A stack of filter cells stands on the steel deck of a fume extractor that is rolled over door sills. Guides hold it on one side; I need a stop that keeps it from sliding away from them. Two work side by side under each stack, four per machine, 1200 a year.

Datum: deck surface, at the inner edge of the bottom cell's rail; x points the way the stack would slide, y runs along the rail from the stack's centreline.
- The rail's edge is 3 mm thick. Its underside is 7 mm above the deck when clamped, and 10 mm on a fresh, unsqueezed gasket.
- An opening in the deck starts at x 18.
- Stiffeners under the cell's screen leave y 10 to 168 free on each side. The screen itself is 31 mm up.

The cell is lowered from above and needs about 1 mm of play. Allow for a 1 g jolt on 53.5 kg, the cells and half the lid, shared by two stops: 262 N each.

A short angle inside the cell's rail catches the stack without taking any room outside it. It is bent from 1.9 mm DC01, spot welded to the deck and powder coated with it.

Both legs are 16 mm. The upright one stands 1 mm from the rail's edge. On an unsqueezed gasket that edge lies 10 to 13 mm above the deck, so the stop still catches it before the stack is clamped. The foot ends at x 17, 1 mm short of the deck's opening.

Each stop is 100 mm long and centred at y 90, so it misses the screen's stiffeners by at least 28 mm.

On a fresh gasket the jolt acts 11.5 mm above the deck: 262 N × 11.5 mm / (100 × 1.9² / 6 mm³) = 50 MPa, which is low for this steel.

The model, in FreeCAD:

```python
"""Cell stop. The origin is the angle's outside corner at mid-length: on the deck, at x 1 and y 90 (or -90) from the brief's datum."""

import math

import FreeCAD as App
import Part
from FreeCAD import Vector

HEAVY = 1.9  # sheet thickness, 14 gauge
NARROW = 16  # both legs, measured outside
CELL_STOP_L = 100


def point(x, z):
    """A point of the section, at the low y end of the part."""
    return Vector(x, -length / 2, z)


length = CELL_STOP_L
leg = NARROW
t = HEAVY

outer = 2 * t
outer_mid = outer - outer * math.sqrt(0.5)
inner_mid = outer - t * math.sqrt(0.5)

section = Part.Wire([
    Part.LineSegment(point(leg, 0), point(outer, 0)).toShape(),
    Part.Arc(point(outer, 0), point(outer_mid, outer_mid), point(0, outer)).toShape(),
    Part.LineSegment(point(0, outer), point(0, leg)).toShape(),
    Part.LineSegment(point(0, leg), point(t, leg)).toShape(),
    Part.LineSegment(point(t, leg), point(t, outer)).toShape(),
    Part.Arc(point(t, outer), point(inner_mid, inner_mid), point(outer, t)).toShape(),
    Part.LineSegment(point(outer, t), point(leg, t)).toShape(),
    Part.LineSegment(point(leg, t), point(leg, 0)).toShape(),
])

result = Part.Face(section).extrude(Vector(0, length, 0))
Part.show(result)
```
